The driven pulley of a vegetable peeler's belt drive sits at the lower end of the disc's shaft. Heights count from the face where its hub meets a 24 mm spacer above.
- Motor 1,370 rpm with a 28 mm pulley, 82 mm away. The disc should turn at 300 to 350 rpm.
- Belt: PJ section, eight ribs, centred at +1 mm.
- Shaft: 15 mm, ending at -25 mm, with a 5 mm key that stands to 9.5 mm from the axis. An M6 screw and a 25 mm washer clamp the pulley from below.
- The bearing housing's 52 mm barrel comes down to +2 mm; its flange screws end at +42 mm.
- Side walls stand 67 mm from the axis. On the motor's side, beyond 38 mm from the axis, a plate lies at -15 mm. Two of the motor's screw heads stand on it, 60 mm from the axis, and reach up to -11.7 mm.
- 20 N m in a jam. Dry and warm. 2,000 pieces a year.

The speed sets the diameter. On the belt's pitch line, 124 mm against 28 mm gives 126.4 / 30.4 = 4.16, so 329 rpm. The walls at 67 mm leave room for the belt's back.

The belt runs almost level with the end of the bearing housing. The rim therefore reaches up round the 52 mm barrel, with a 110 mm bore, while a 5 mm web passes 4 mm below it. This keeps the belt's pull close to the bearing.

Such a hollow shape would waste bar, so the blank is gravity die cast in aluminium A356, with draft and 3 mm radii in both recesses. Grooves and bore are then cut in one chucking, so the belt runs true. The keyway is broached through.

The boss is 26 mm long, and its draft takes it from 34 mm across at the web to 32.5 mm at its lower end. It ends 1 mm below the shaft, so the washer clamps the boss. The rim ends at -10 mm, 5 mm above the plate but only 1.7 mm above the motor's screw heads.

The model, in CadQuery:

```python
"""Large pulley."""

from math import radians, tan
import cadquery as cq

PULLEY_Z = -61
PULLEY_BORE = 15
KEY_W = 5
KEY_DEPTH = 3
LARGE_D = 124
BELT_Z = -60
BELT_RIBS, BELT_PITCH, VEE_DEPTH, VEE_ROOT, VEE_HALF = 8, 2.34, 2.1, 0.5, 20
RIM_TOP = 21
RIM_END = -10
RIM_BORE = 110
WEB_Z = -2
WEB_T = 5
BOSS_D = 32
BOSS_L = 26
VEES = [(k - (BELT_RIBS - 1) / 2) * BELT_PITCH for k in range(BELT_RIBS)]
VEE_MOUTH = VEE_ROOT / 2 + VEE_DEPTH * tan(radians(VEE_HALF))


def vees(r, z, depth=VEE_DEPTH):
    """The zigzag of the belt's ribs about height z, rising."""
    root = VEE_MOUTH - depth * tan(radians(VEE_HALF))
    return [p for v in VEES for p in ((r, z + v - VEE_MOUTH), (r - depth, z + v - root), (r - depth, z + v + root), (r, z + v + VEE_MOUTH))]


def pulley_recess(floor, mouth, floor_face):
    """A cast hollow above or below the web, with draft."""
    rim, boss = RIM_BORE / 2, BOSS_D / 2
    return (
        cq.Workplane("XZ")
        .polyline([(boss + 1, floor), (rim - 1, floor), (rim, mouth), (boss, mouth)])
        .close()
        .revolve(360, (0, 0, 0), (0, 1, 0))
        .faces(floor_face)
        .edges()
        .fillet(3)
    )


r, bore = LARGE_D / 2, PULLEY_BORE / 2
pulley = (
    cq.Workplane("XZ")
    .polyline([(bore, 0), (bore, -BOSS_L), (r / 2, -BOSS_L), (r / 2, RIM_END), (r, RIM_END), *vees(r, BELT_Z - PULLEY_Z), (r, RIM_TOP), (r / 2, RIM_TOP), (r / 2, 0)])
    .close()
    .revolve(360, (0, 0, 0), (0, 1, 0))
    .cut(pulley_recess(WEB_Z, WEB_Z + 26, "<Z"))
    .cut(pulley_recess(WEB_Z - WEB_T, WEB_Z - WEB_T - 26, ">Z"))
)
keyway = cq.Workplane("XY").box(bore + KEY_W - KEY_DEPTH + 0.3, KEY_W, 3 * BOSS_L, centered=(False, True, True))

result = pulley.cut(keyway)
```
